Behind each of a cleaning robot's two spray discs a small body brings the water and backs the disc's rubber seat; that makes 100,000 a year, always wet inside. On the spray axis, from the rear face of the ABS nozzle cap, the cap's bore is 11.6 mm across and 6 mm deep and holds the seat, 4 mm thick, which needs 0.6 mm of squeeze, with the disc's two wires leaving at −x. A 4.8 mm fibre rod, about 9.5 mm long, must press on the disc from behind, fed by a 2.4 mm wick inside a 3.5 mm silicone tube that arrives from +x, 3.7 mm behind the cap, and the chassis grips the body in a slot 1.8 mm wide whose posts stand at x ±7.5 and ±9, below the axis.

The body is cemented into an ABS cap, so it is ABS too, moulded with one slide for the tube's socket.

A spigot of 11.5 mm enters the cap by 2.6 mm. That leaves 3.4 mm for the 4 mm seat, which gives the 0.6 mm of squeeze. A slot 2.6 mm wide through spigot and flange lets the wires out at −x.

The flange is 19 x 13.6 mm and 1.5 mm thick. It is wide enough to reach the chassis' posts on both sides and has 0.3 mm of play in their slot, which holds the body along the spray axis.

Behind it a dome of 8 mm holds the fibre rod in a 5 mm bore, closed at the back so that the rod is pushed against the disc. The socket meets this bore from the side. It is 3.3 mm wide and 4.5 mm deep, and grips the 3.5 mm tube without a clip; a 2.5 mm hole leads the wick on to the rod.

The part in CadQuery (millimetres):

```python
"""Nozzle body. Z along the spray, from the back of the cap; the tube's socket points to +X."""

import cadquery as cq

DRAFT = 1
TUBE_D = 3.5
TUBE_BORE = 2.5
TUBE_GRIP = 0.2
TUBE_SEAT_L = 4.5
TUBE_SEAT_D = 5.5
CAP_L = 7.2
CAP_FACE = 1.2
CAP_BORE = 11.6
DISC_D = 10
SEAT_T = 4
SEAT_SQUEEZE = 0.6
SEAT_BORE = 6
FLANGE_L, FLANGE_W, FLANGE_T, DOME_D, DOME_L, INLET_BACK, INLET_X = 19, 13.6, 1.5, 8, 5.2, 2.2, 3.5  # nozzle body


def tube_seat(through, lead=0.3):
    """A socket for a water tube, along X from its floor, and the wick's hole on through the wall."""
    seat, wick = (TUBE_D - TUBE_GRIP) / 2, TUBE_BORE / 2
    return (
        cq.Workplane("XZ")
        .polyline([
            (-through, 0),
            (-through, wick),
            (0, wick),
            (0, seat),
            (TUBE_SEAT_L - lead, seat),
            (TUBE_SEAT_L, seat + lead),
            (TUBE_SEAT_L, 0),
        ])
        .close()
        .revolve(360, (0, 0), (1, 0))
    )


def lead_slot(z0, z1):
    """Way for the atomiser's two leads."""
    return cq.Workplane("XY", origin=(-DISC_D / 2 - 0.2, 0, z0)).rect(2.2, 2.6).extrude(z1 - z0)


INLET_PLACE = (INLET_X, 0, -FLANGE_T - INLET_BACK)  # in the nozzle body; the socket runs out along X

nose = CAP_L - CAP_FACE - SEAT_T + SEAT_SQUEEZE
back, half = -FLANGE_T - DOME_L, TUBE_SEAT_D / 2

flange = cq.Workplane("XY").rect(FLANGE_L, FLANGE_W).extrude(-FLANGE_T)
spigot = (
    cq.Workplane("XZ")
    .polyline([(0, 0), (CAP_BORE / 2 - 0.04, 0), (CAP_BORE / 2 - 0.04, nose - 0.4), (CAP_BORE / 2 - 0.4, nose), (0, nose)])
    .close()
    .revolve(360, (0, 0), (0, 1))
)
dome = cq.Workplane("XY", origin=(0, 0, -FLANGE_T)).circle(DOME_D / 2).extrude(-DOME_L, taper=DRAFT)
inlet = (
    cq.Workplane("YZ", origin=(0, 0, -FLANGE_T - INLET_BACK))
    .moveTo(-half, 0)
    .threePointArc((0, -half), (half, 0))
    .lineTo(half + 0.1, INLET_BACK)
    .lineTo(-half - 0.1, INLET_BACK)
    .close()
    .extrude(INLET_X + TUBE_SEAT_L)
)
seat_bore = (
    cq.Workplane("XY", origin=(0, 0, nose))
    .circle((SEAT_BORE - 1) / 2)
    .extrude(back + 1.4 - nose, taper=DRAFT)
)
flange_slot = cq.Workplane("XY", origin=(-DISC_D / 2 + 0.2, 0, 0)).rect(1.4, 2.6).extrude(-FLANGE_T)

result = (
    flange.union(spigot)
    .union(dome)
    .union(inlet)
    .cut(tube_seat(INLET_X).translate(INLET_PLACE))
    .cut(seat_bore)
    .cut(flange_slot)
    .cut(lead_slot(0, nose))
)
```
